A servo's lead leaves through one end of its case, and this part must keep water out there and hold the wires.

- The opening is a notch in a 1.3 mm metal wall, 5.8 wide and 2.8 high, open at the bottom. The cover's rim, with a rubber ring in a groove, closes it from below.
- Below the notch, the cover's own wall reaches 2.2 mm in from the outer face. Its lip stands 1.3 mm up behind the metal wall, but leaves a gap 7.3 mm wide at the notch. Inside the cover's wall, there is free room to 4 mm from the outer face and 1.8 mm below the joint. Above the notch, 4 mm are free.
- The lead is a ribbon of three wires, each 1.25 mm across, which can be parted.
- The servo tilts into its opening in the chassis, lead end first. The opening leaves only 1 mm free outside the wall; anything longer must be through it before the servo is upright.
- The lead gets pulled and flexed in mud and water.
- It goes in by hand before the cover closes; 50,000 a year.

A ribbon has grooves between its wires that a single hole can't seal. So the wires are parted to a 1.8 mm pitch, and each has its own 1.05 mm hole, 0.2 tight, which seals and grips it. The part is moulded in NBR, soft enough to be stripped off the mould over its inner flange.

The neck is 6.1 x 3.1 mm, squeezed 0.15 on every side once the cover closes the notch.

Two features resist a pull on the lead. An inner flange catches 1.5 mm above the notch behind the metal wall, and a hook reaches 1.5 mm down behind the cover's wall.

Outside, the flange is 0.9 mm thick, to pass within the 1 mm that the chassis leaves. A tapered tail continues to 3.5 mm and supports the wires where they flex. It can't bend into that 1 mm, as it is 3 mm high and a wire alone is 1.25 mm thick, so it goes through the opening first, with the servo tilted. The case is 40 mm long; an opening 1 mm longer at each end lets it turn in past an edge up to 4 mm thick.

The model, in FreeCAD:

```python
"""Cable grommet. Drawn along z from the case's outer face; x runs across the ribbon, and y is up from the notch's middle, 1.4 above the joint."""

import math

import FreeCAD as App
import Part
from FreeCAD import Vector

WALL = 1.3
LIP_T = 0.8
LIP_PLAY = 0.1
WIRE_D = 1.25
NOTCH_W, NOTCH_H, GROMMET_SQUEEZE = 5.8, 2.8, 0.15
WIRE_PITCH, WIRE_GRIP = 1.8, 0.2  # the ribbon is parted, and each wire is sealed and held in a hole of its own
GROMMET_FLANGE, GROMMET_TAIL, GROMMET_CATCH = 0.9, 3.5, 1.5


def rounded_rectangle(width, height, radius, z):
    """Wire of a rectangle with rounded corners, centred on the z axis."""
    x, y = width / 2 - radius, height / 2 - radius
    corners = ((x, y, 0), (-x, y, 90), (-x, -y, 180), (x, -y, 270))
    arcs = []
    for cx, cy, start in corners:
        points = []
        for angle in (start, start + 45, start + 90):
            a = math.radians(angle)
            points.append(Vector(cx + radius * math.cos(a), cy + radius * math.sin(a), z))
        arcs.append(points)
    edges = []
    for i, points in enumerate(arcs):
        edges.append(Part.Arc(*points).toShape())
        edges.append(Part.LineSegment(points[2], arcs[(i + 1) % 4][0]).toShape())
    return Part.Wire(edges)


cover_wall = WALL + LIP_PLAY + LIP_T

# Flange and tail stand low, so that the servo tilts into its opening in the chassis
flange = Part.Face(rounded_rectangle(NOTCH_W + 2, NOTCH_H + 0.6, 0.8, 0)).extrude(Vector(0, 0, GROMMET_FLANGE))
inset = (GROMMET_TAIL - GROMMET_FLANGE) * math.tan(math.radians(4))
tail = Part.makeLoft([
    rounded_rectangle(NOTCH_W + 1, NOTCH_H + 0.2, 1, GROMMET_FLANGE),
    rounded_rectangle(NOTCH_W + 1 - 2 * inset, NOTCH_H + 0.2 - 2 * inset, 1 - inset, GROMMET_TAIL),
], True, True)

# The neck is squeezed all round in the notch; the inner flange catches above it, and the hook behind the cover's wall
blocks = []
for z0, z1, width, low, high in ((0, -WALL, NOTCH_W + 2 * GROMMET_SQUEEZE, -GROMMET_SQUEEZE, NOTCH_H + GROMMET_SQUEEZE),
                                 (-WALL, -cover_wall, NOTCH_W + 1, -GROMMET_SQUEEZE, NOTCH_H + GROMMET_CATCH),
                                 (-cover_wall, -cover_wall - GROMMET_FLANGE, NOTCH_W, -GROMMET_CATCH, (NOTCH_H - WIRE_D) / 2 - 0.1)):
    blocks.append(Part.makeBox(width, high - low, z0 - z1, Vector(-width / 2, low - NOTCH_H / 2, z1)))
grommet = flange.multiFuse([tail] + blocks).removeSplitter()

bottom = -cover_wall - GROMMET_FLANGE - 1
for x in (-WIRE_PITCH, 0, WIRE_PITCH):
    grommet = grommet.cut(Part.makeCylinder((WIRE_D - WIRE_GRIP) / 2, GROMMET_TAIL + 1 - bottom, Vector(x, 0, bottom)))

result = grommet
Part.show(result)
```
